Please design the central gear of a small planetary stage. It takes the motor's torque, 0.67 N m at peak, and shares it among three planets at up to 3,870 rpm.

Take the front end of the rotor shaft as datum, heights toward the output. The shaft has a 3 mm H7 socket, 5.7 mm deep, and nothing else may carry the torque. The planets have 35 teeth of module 0.4, 20° pressure angle and a profile shift of −0.5. Their axes are 9 mm from ours and their teeth run from 0.7 to 6.7 mm. They are already thinned for backlash. A ball bearing of 3 mm bore, from 8.6 to 11.6 mm, supports our far end, and we must slide into it at assembly.

The planets come over the gear blind, from the front. The stage is greased for life. Yearly need: 20,000.

A 9 mm centre distance with 35 teeth leaves ten for the sun. Its root is then 3.4 mm across, too small for a bore, so gear, shank and tip are one piece. It is turned from 16MnCr5, hobbed, case-hardened and ground on both journals in one holding. The thin case resists flank pressure and leaves the small teeth a tough core.

Ten teeth would be undercut without a profile shift of about 0.41; I use 0.5, which also matches the planets. The tips are shortened to 0.85 module so that they keep a land.

The shank is 3.03 mm, pressed into the 3 mm socket. At peak it sees 16 × 667 / (π × 3.03³) = 122 MPa in torsion. The teeth run 6.9 mm, past both ends of the planets, and are chamfered to lead into mesh. The tip is 2.99 mm, so it slides into its bearing.

The part in FreeCAD (millimetres):

```python
"""Sun. The front end of the rotor shaft, the brief's datum, lies at z = 31.4; z points toward the output."""

import math
import FreeCAD as App
import Part
from FreeCAD import Vector

EDGE = 0.2                  # broken edges
LEAD_IN = 0.3               # chamfers of seats and spigots
PILOT_BORE = 3
SUN_GRIP = 0.03                             # interference of the sun's shank, which carries the motor's whole torque
JOURNAL_PLAY = 0.01                         # ground journals slide in their inner rings
MODULE, PRESSURE = 0.4, 20
SUN_TEETH = 10
SHIFT = 0.5
SUN_TIP = 0.85
TEETH_Z1 = 38.3
SUN_Z = 25.9
SUN_TIP_Z = 43
SUN_D = MODULE * (SUN_TEETH + 2 * (SUN_TIP + SHIFT))
SHAFT_TOP = 31.4


def polar(radius, angle, z):
    return Vector(radius * math.cos(math.radians(angle)), radius * math.sin(math.radians(angle)), z)


def revolved(*corners):
    """A round piece, from the corners (r, z) of its half section."""
    # drawn on the YZ plane, so that the seam falls between two teeth
    points = [Vector(0, r, z) for r, z in corners]
    half = Part.Face(Part.makePolygon(points + points[:1]))
    return half.revolve(Vector(0, 0, 0), Vector(0, 0, 1), 360)


def pin(outside, z0, z1, edge):
    """A pin, its outer edges chamfered."""
    r = outside / 2
    return revolved((0, z0), (r - edge, z0), (r, z0 + edge), (r, z1 - edge), (r - edge, z1), (0, z1))


def gear(module, teeth, z, shift=0, thin=0, tip=1, root=1.25):
    """Involute teeth, the first on +x, thinned by their share of the backlash."""
    pitch_r, alpha = module * teeth / 2, math.radians(PRESSURE)
    base_r, tip_r, root_r = pitch_r * math.cos(alpha), pitch_r + module * (shift + tip), pitch_r + module * (shift - root)
    foot_r = root_r + module * (root - 1) if root > 1 else root_r
    half = (module * (math.pi / 2 + 2 * shift * math.tan(alpha)) - thin) / (2 * pitch_r) + math.tan(alpha) - alpha
    roll0, roll1 = (math.sqrt(max((r / base_r) ** 2 - 1, 0)) for r in (foot_r, tip_r))
    rolls = [roll0 + (roll1 - roll0) * math.sqrt(k / 4) for k in range(5)]
    flank = [(base_r * math.hypot(1, t), math.degrees(half - t + math.atan(t))) for t in rolls]
    flank[0] = (foot_r, flank[0][1])
    step = 360 / teeth
    edges = []
    for at in (k * step for k in range(teeth)):
        rising = [polar(r, at - a, z) for r, a in flank]
        falling = [polar(r, at + a, z) for r, a in reversed(flank)]
        next_foot = polar(foot_r, at + step - flank[0][1], z)
        for points in (rising, falling):
            spline = Part.BSplineCurve()
            spline.interpolate(points)
            edges.append(spline.toShape())
            if points is rising:
                edges.append(Part.Arc(rising[-1], polar(tip_r, at, z), falling[0]).toShape())
        edges.append(Part.Arc(falling[-1], polar(root_r, at + step / 2, z), next_foot).toShape())
    return Part.Face(Part.Wire(edges))


sun = gear(MODULE, SUN_TEETH, SHAFT_TOP, SHIFT, tip=SUN_TIP).extrude(Vector(0, 0, TEETH_Z1 - SHAFT_TOP))
sun = sun.common(pin(SUN_D + 2 * EDGE, SUN_Z, TEETH_Z1, LEAD_IN + EDGE))     # leads the teeth into the planets
shank, tip = (PILOT_BORE + SUN_GRIP) / 2, (PILOT_BORE - JOURNAL_PLAY) / 2
sun = sun.fuse(revolved((0, SUN_Z), (shank - LEAD_IN, SUN_Z), (shank, SUN_Z + LEAD_IN), (shank, SHAFT_TOP), (0, SHAFT_TOP)))
sun = sun.fuse(revolved((0, TEETH_Z1), (tip, TEETH_Z1), (tip, SUN_TIP_Z - LEAD_IN), (tip - LEAD_IN, SUN_TIP_Z), (0, SUN_TIP_Z)))

result = sun.removeSplitter()
Part.show(result)
```
